Design the plate that carries a welded aluminium tray gripper under a robot's tool flange.

Origin: centre of the flange's face, z up.

- Flange: pilot bore 80 mm H7, 8 mm deep; twelve M12 threads on a 125 mm circle from 0°; 10 mm pin at 15°, pressed into your part.
- An oil drain plug with a 12 mm head sits in the flange at 195° on the same circle. It must come out with the gripper in place.
- The flange's 58 mm bore collects water, which has to run out.
- On the axis an R 1/4 steel air pipe enters from above and a hose fitting from below.
- Two 40 mm square aluminium tubes run along x underneath, centred at y ±130.

Gripper and tray weigh 38 kg and see up to 3 g. Annual quantity 1,000.

The tubes are welded aluminium, so the plate has to be too: 6061-T6, milled from sawn flat bar.

It measures 260 × 320 × 20 mm. The long side reaches 10 mm past each tube, which leaves room for a fillet weld. Strength doesn't set the thickness. Half of 38 × 9.81 × 3 = 1,120 N, acting 67.5 mm outside the screw circle, gives only 2 MPa. The 20 mm hold a blind pin hole 15 mm deep and, with the spigot, a pipe thread for both air connections.

The spigot is 79.96 mm across and 5 mm high, so it centres in the pilot without reaching its floor. Twelve 13.5 mm holes take the tool screws. A thirteenth, at 195°, lets the drain plug out once the two screws beside it are removed.

Four 10 mm holes round the pipe drain the bore. Four 8 mm holes hold the plate on its milling fixture.

CAD program (OpenSCAD, mm):

```openscad
// Hub plate.

$fn = 96;

LEAD_IN = 1;
FIT = 0.04;
CLEARANCE = 13.5;  // M12
DRILL_POINT = 140;
FIXTURE_HOLE = 8;

PIPE_THREAD = 13.16;
TOOL_SCREWS = [12, 12, 125];  // count, thread, circle
OIL_ANGLE = 195;
TOOL_PILOT = [80, 8];
TOOL_PIN = [15, 10];  // angle, diameter
HUB_PLATE = [260, 320, 20];
HUB_SPIGOT = 5;
HUB_DRAINS = [4, 10, 44];  // count, diameter, circle
DOWEL_DEPTH = 15;
HUB_FIXTURE = [for (x = [-105, 105], y = [-90, 90]) [x, y]];  // for the milling fixture

thick = HUB_PLATE[2];
spigot = (TOOL_PILOT[0] - FIT) / 2;
eps = 0.01;

function polar(radius, angle) = radius * [cos(angle), sin(angle)];

// Places of [count, thread, circle]; the first stands start pitches from X.
function ring(screws, start = 0.5) =
    [for (k = [0 : screws[0] - 1]) polar(screws[2] / 2, (k + start) * 360 / screws[0])];

module bore(d, z0, z1, at = [[0, 0]]) {
    for (place = at)
        translate([place[0], place[1], z0 - eps])
            cylinder(d = d, h = z1 - z0 + 2 * eps);
}

// A blind hole, down from z = 0.
module drilled(d, depth, at) {
    point = d / 2 / tan(DRILL_POINT / 2);
    translate(at)
        rotate_extrude()
            polygon([[0, eps], [0, -depth - point], [d / 2, -depth], [d / 2, eps]]);
}

difference() {
    union() {
        translate([-HUB_PLATE[0] / 2, -HUB_PLATE[1] / 2, -thick])
            cube(HUB_PLATE);
        rotate_extrude()
            polygon([
                [0, -1], [spigot, -1], [spigot, HUB_SPIGOT - LEAD_IN],
                [spigot - LEAD_IN, HUB_SPIGOT], [0, HUB_SPIGOT]
            ]);
    }
    bore(PIPE_THREAD, -thick, HUB_SPIGOT);
    bore(HUB_DRAINS[1], -thick, HUB_SPIGOT, ring(HUB_DRAINS));  // drain the flange's bore
    bore(FIXTURE_HOLE, -thick, 0, HUB_FIXTURE);
    bore(CLEARANCE, -thick, 0, ring(TOOL_SCREWS, start = 0));
    bore(CLEARANCE, -thick, 0, [polar(TOOL_SCREWS[2] / 2, OIL_ANGLE)]);  // lets the drain plug out, once the two screws beside it are
    drilled(TOOL_PIN[1], DOWEL_DEPTH, polar(TOOL_SCREWS[2] / 2, TOOL_PIN[0]));
}
```
